A servo motor hangs out in front of a moving table on a welded steel box. The box is 150 mm wide, and its back is screwed to a flat pad 300 mm wide, near the box's middle only. We want a brace on each side, at the height of the motor's axis, that widens the box's stance on the pad.

From the pad's face, each side of the box is flat for 122 mm forward; then comes the motor's plate, which must stay clear. The back of the box is faced after welding, braces included. Box and motor weigh about 20 kg, with their centre 150 mm in front of the pad. When the table runs into its buffers, they see up to 10 m/s² sideways. 240 a year, painted.

Sideways, the load is 20 kg × 10 m/s² × 0.15 m = 30 N m. Without a brace the box could only lean on its own 150 mm width. A flat plate lying level on each side, 70 mm out, makes the stance 290 mm, just inside the 300 mm pad.

The middle of the brace is then 110 mm from the axis, so it presses on the pad with about 270 N. Stress hardly matters; width and a flat root do. S235 plate of 15 mm, cut by laser, gives a root that can be faced together with the box's back.

It runs 120 mm along the side, 2 short of the motor's plate, for a long weld. The outer edge slopes from 70 down to 10 mm, since the moment fades toward the motor. The blunt 10 mm ends leave no thin points to burn away in welding.

The part in FreeCAD (millimetres):

```python
"""Seat gusset."""

import FreeCAD as App
import Part
from FreeCAD import Vector

OUT = 70
LONG = 120
T = 15


def make_seat_gusset():
    corners = [(0, 0), (OUT, 0), (OUT, 10), (10, LONG), (0, LONG)]
    points = [Vector(x, y, 0) for x, y in corners]
    outline = Part.makePolygon(points + points[:1])
    return Part.Face(outline).extrude(Vector(0, 0, T))


result = make_seat_gusset()
Part.show(result)
```
